Each end of an open timing belt has to be held on a slide's carriage by its teeth. This part lies under the belt; a separate clamp, screwed to it, presses from above. Distances along are from the carriage's middle, heights from the floor of its groove, in mm.

- Groove 30.4 wide. A fixed block ends at 15; the carriage ends at 54, with bumpers beyond.
- Belt: 15 wide, round teeth at 5 pitch pointing down, middles at 17, 22 and so on to 52. The land between teeth is at height 5.66.
- Clamp: underside at 7.2, two M3 screws at 36.5, ±11.7 across.
- Lock screws, M3, rise from the floor at 28.5 and 46, ±11.7 across. The part must slide 2.2 inward and 3 outward round them.

Belt force is 281 N at worst. 2,000 a year.

Six full teeth share 281 N, or 47 N each, so the belt is held by shape and the clamp only keeps it from climbing out.

The plate runs from 18 to 51. That leaves room for 2.2 mm of take-up before the fixed block, and 3 mm outward brings it just level with the carriage's end. The lock slots are 3.3 wide and 8.5 long, which gives that travel with 0.15 to spare at each end.

The belt lies in a channel 15.6 wide. Its tooth grooves are 3.4 wide, 2.2 deep and 18.4 long: the cutter's round ends then lie outside the belt, and each tooth bears over its full width. Under the grooves 3.5 mm of metal remains.

I mill it from 6061-T6 flat bar, all from above. The clamp's M3 threads are in the raised edges beside the belt.

The part in CadQuery (millimetres):

```python
"""Toothed plate. x = 0 is the carriage's middle; the floor of its groove is at z = 51."""

import math
import cadquery as cq

BASE_L = 457
SHAFT_Z = 44.5
HTD_5M = dict(pitch=5, width=15, land=0.57)
MAIN_TEETH = 16
MAIN_R = MAIN_TEETH * HTD_5M["pitch"] / (2 * math.pi)
BELT_LAND = SHAFT_Z + MAIN_R - HTD_5M["land"]
BELT_TEETH, BELT_STRETCH = 205, 1  # its teeth as cut, and its stretch at the working tension; its spare ends lie under the fixed block
IDLER_X = 24
DRIVE_T = 12
HOUSING_BACK = 32.5
DRIVE_X = BASE_L + DRIVE_T + HOUSING_BACK
BELT_PATH = 2 * (DRIVE_X - IDLER_X) + MAIN_TEETH * HTD_5M["pitch"]
BELT_L = BELT_TEETH * HTD_5M["pitch"]
BELT_GAP = BELT_PATH - BELT_L - BELT_STRETCH  # between its cut ends, which stay apart at the end of the take-up
CARRIAGE_L = 108
TRACK_Z = 51
CLAMP_FROM, CLAMP_TO, CLAMP_W, CLAMP_CORNER = 18, 52, 29.6, 3
CLAMP_Z = 58.2
CLAMP_Y, CLAMP_SCREW_X, LOCK_XS = 11.7, 36.5, (28.5, 46)
LOCK_SLOT_W, LOCK_SPARE = 3.3, 2.2  # each clamp's take-up that is left when the belt is tensioned
TOOTHED_SLACK = 3
CHANNEL_W, TOOTH_W, TOOTH_DEEP = 15.6, 3.4, 2.2  # toothed plate, for HTD 5M
TOOTHED_TO = CARRIAGE_L / 2 - TOOTHED_SLACK  # slackened, it stays clear of the bumpers
TOOTH_XS = [BELT_GAP / 2 + (k + 0.5) * HTD_5M["pitch"] for k in range(2, 10)]
SIDES = (-1, 1)
CLAMP_SCREWS = [(CLAMP_SCREW_X, s * CLAMP_Y) for s in SIDES]


def clamp_outline(end):
    y, c = CLAMP_W / 2, CLAMP_CORNER
    return [(CLAMP_FROM, c - y), (CLAMP_FROM + c, -y), (end, -y), (end, y), (CLAMP_FROM + c, y), (CLAMP_FROM, y - c)]


def lock_slots(slack):
    """Their middles and their length."""
    return [(x + (LOCK_SPARE - slack) / 2, s * CLAMP_Y) for x in LOCK_XS for s in SIDES], slack + LOCK_SPARE + LOCK_SLOT_W


channel = (
    cq.Workplane("XY", origin=((CLAMP_FROM + CLAMP_TO) / 2, 0, BELT_LAND))
    .rect(CLAMP_TO - CLAMP_FROM, CHANNEL_W)
    .extrude(CLAMP_Z - BELT_LAND)
)
teeth = (
    cq.Workplane("XY", origin=(0, 0, BELT_LAND - TOOTH_DEEP))
    .pushPoints([(x, 0) for x in TOOTH_XS])
    .slot2D(HTD_5M["width"] + TOOTH_W, TOOTH_W, 90)
    .extrude(CLAMP_Z - TRACK_Z)
)
slot_middles, slot_length = lock_slots(TOOTHED_SLACK)

plate = (
    cq.Workplane("XY", origin=(0, 0, TRACK_Z))
    .polyline(clamp_outline(TOOTHED_TO))
    .close()
    .extrude(CLAMP_Z - TRACK_Z)
    .cut(channel)
    .cut(teeth)
)
locks = (
    cq.Workplane("XY", origin=(0, 0, TRACK_Z))
    .pushPoints(slot_middles)
    .slot2D(slot_length, LOCK_SLOT_W)
    .extrude(CLAMP_Z - TRACK_Z)
)
screws = (
    cq.Workplane("XY", origin=(0, 0, TRACK_Z))
    .pushPoints(CLAMP_SCREWS)
    .circle(3 / 2)
    .extrude(CLAMP_Z - TRACK_Z)
)

result = plate.cut(locks).cut(screws)
```
